The spindle joins a robot's forearm to its roll drive, 12 a year. It must be light, as it rides on the elbow. Lengths run forward from the drive's output face:

- Output: recess 48 mm across, 6.5 mm deep; tapped M5 holes, eight on a 57 mm circle; a 5 mm locating hole at radius 28.5, midway between two of them.
- Ball bearing 100 × 150 × 24 at 230 to 254 mm, fitted from the rear.
- Shaft seal 140 × 160 × 13 at 259 to 272 mm.
- Forearm at 278 mm: spigot 100 mm across, 5 mm high; eight M8 screws on a 124 mm circle reaching 12.4 mm in; 8 mm pin at radius 62, midway between two of them.
- A fixed 27 mm tube enters from the rear to 18 mm, with a 27 × 37 × 7 seal to house round it. Cables continue forward.

Peak loads: 2,690 N m bending at the bearing, about 6,000 in a rare crash, and 137 N m torque. Grease lies behind the output face.

The spindle is a tube with a head, turned and bored from 7075-T6 bar, which is light and holds threads well. Anodising protects the seal's track.

The body is 88 mm outside and 68 mm inside. Just behind the bearing, its weakest place, 2,690 N m / 43,000 mm³ gives 63 MPa, and a crash 140, both far below the alloy's yield.

At the rear, a 10 mm web takes the eight M5 screws. A 6 mm pilot centres the spindle in the output and carries an O-ring; inside it is the 37 mm seat of the tube's seal. The bore beyond is 29 mm, clear of the fixed tube.

The journal is 100.03 mm, tight in the bearing, and a 110 mm shoulder ahead of it stops the inner ring. The 140 mm head is 22 mm thick: the seal runs on its rim, and its M8 holes, 15 mm deep, stay blind. A recess 6.5 mm deep centres the forearm and leaves its spigot 1.5 mm short of the floor.

The part in FreeCAD (millimetres):

```python
"""Spindle. It is built along z, which runs forward; the drive's output face lies at z = 52."""

import math
import FreeCAD as App
import Part
from FreeCAD import Vector

LEAD = 0.6  # lead-in of bores and spigots
FIT = 0.07  # off the diameter of a spigot (the middle of H7/h7)
DOWEL_GRIP = 0.03
SEAT = 0.03
PITCH = {3: 0.5, 4: 0.7, 5: 0.8, 6: 1, 8: 1.25, 10: 1.5, 12: 1.75, 16: 2, 20: 2.5}
CLEAR = {3: 3.4, 4: 4.5, 5: 5.5, 6: 6.6, 8: 9, 10: 11, 12: 13.5, 16: 17.5, 20: 22}
GROOVE = (2.7, 1.5)
UP, DOWN = Vector(0, 0, 1), Vector(0, 0, -1)


def polar(r, angle):
    return r * math.cos(math.radians(angle)), r * math.sin(math.radians(angle))


def circle(pcd, count, start=0.0):
    return [polar(pcd / 2, start + 360 * k / count) for k in range(count)]


def corners(x, y):
    return [(x, y), (-x, y), (-x, -y), (x, -y)]


J4_SEAT = 31
J4_FACE = J4_SEAT + 21
J4_BORE = 29
J4_TUBE_SEAL = (27, 37, 7)
J4_BEARING, J4_BEARING_X, J4_SEAL = (100, 150, 24), 282, (140, 160, 13)
SPINDLE_END, SPINDLE_R, SPINDLE_BORE, SPINDLE_WEB, SPINDLE_PILOT = 330, 44, 68, 10, (48, 6)
TUBE_SPIGOT, SPIGOT_GAP = (100, 5), 1.5  # the forearm's; its tip stays as cast, clear of the recess's floor

# Screws: spots, diameter, length, grip
SPINDLE_SCREWS = (circle(57, 8), 5, 20, SPINDLE_WEB)
ROOT_SCREWS = (circle(124, 8, 22.5), 8, 30, 17.6)

# Pins that clock a joint: spots, diameter, length. Half of each is pressed in.
SPINDLE_DOWEL = ([polar(28.5, 22.5)], 5, 10)
ROOT_DOWEL = ([(62, 0)], 8, 16)


def outline(points):
    """A polygon of (radius, height) on the xz plane. A third number chamfers that corner."""
    vertices = []
    for i, p in enumerate(points):
        corner = Vector(p[0], 0, p[1])
        if len(p) == 2:
            vertices.append(corner)
            continue
        for q in (points[i - 1], points[(i + 1) % len(points)]):
            along = (Vector(q[0], 0, q[1]) - corner).normalize()
            vertices.append(corner + along * p[2])
    return Part.Face(Part.makePolygon(vertices + vertices[:1]))


def turned(points):
    """Revolves the section (radius, height) about z."""
    return outline(points).revolve(Vector(0, 0, 0), UP, 360)


def drilled(z, spots, d, depth, direction=DOWN):
    return [Part.makeCylinder(d / 2, depth, Vector(x, y, z), direction) for x, y in spots]


def tapped(screws, z):
    spots, d, length, grip = screws
    depth = math.ceil(length - grip + 1.5 * PITCH[d])  # of the full thread
    return drilled(z, spots, d, depth)


def cleared(screws, z):
    """Clearance holes from the plane that the heads bear on."""
    spots, d, length, grip = screws
    return drilled(z, spots, CLEAR[d], grip)


def pinned(dowels, z, direction=DOWN):
    spots, d, length = dowels
    return drilled(z, spots, d - DOWEL_GRIP, length / 2, direction)


def grooved(d, z):
    """For an O-ring round a spigot."""
    return turned([(d / 2 + u, z + v) for u, v in corners(GROOVE[1], GROOVE[0] / 2)])


J4_JOURNAL_R = (J4_BEARING[0] + SEAT) / 2
J4_JOURNAL_END = J4_BEARING_X + J4_BEARING[2]
SPINDLE_START = J4_FACE - SPINDLE_PILOT[1]
SPINDLE_RECESS = SPINDLE_END - TUBE_SPIGOT[1] - SPIGOT_GAP
J4_TUBE_SEAL_END = SPINDLE_START + J4_TUBE_SEAL[2] + LEAD
SPINDLE_SECTION = [
    (J4_TUBE_SEAL[1] / 2, SPINDLE_START, LEAD),
    (SPINDLE_PILOT[0] / 2 - FIT / 2, SPINDLE_START, LEAD),
    (SPINDLE_PILOT[0] / 2 - FIT / 2, J4_FACE),
    (SPINDLE_R, J4_FACE, LEAD),
    (SPINDLE_R, J4_BEARING_X - 8),
    (J4_JOURNAL_R, J4_BEARING_X - 2),
    (J4_JOURNAL_R, J4_JOURNAL_END),
    (J4_BEARING[0] / 2 + 5, J4_JOURNAL_END),
    (J4_BEARING[0] / 2 + 5, J4_JOURNAL_END + 2),
    (J4_SEAL[0] / 2 - FIT / 2, J4_JOURNAL_END + 2),
    (J4_SEAL[0] / 2 - FIT / 2, SPINDLE_END, 1),
    (TUBE_SPIGOT[0] / 2, SPINDLE_END, LEAD),
    (TUBE_SPIGOT[0] / 2, SPINDLE_RECESS),
    (SPINDLE_BORE / 2, SPINDLE_RECESS, 2),
    (SPINDLE_BORE / 2, J4_FACE + SPINDLE_WEB),
    (J4_BORE / 2, J4_FACE + SPINDLE_WEB),
    (J4_BORE / 2, J4_TUBE_SEAL_END),
    (J4_TUBE_SEAL[1] / 2, J4_TUBE_SEAL_END),
]

spindle = turned(SPINDLE_SECTION)
cuts = cleared(SPINDLE_SCREWS, J4_FACE + SPINDLE_WEB)
cuts.append(grooved(SPINDLE_PILOT[0], J4_FACE - SPINDLE_PILOT[1] / 2))
cuts += pinned(SPINDLE_DOWEL, J4_FACE, UP)
cuts += tapped(ROOT_SCREWS, SPINDLE_END)
cuts += pinned(ROOT_DOWEL, SPINDLE_END)

result = spindle.cut(cuts)
Part.show(result)
```
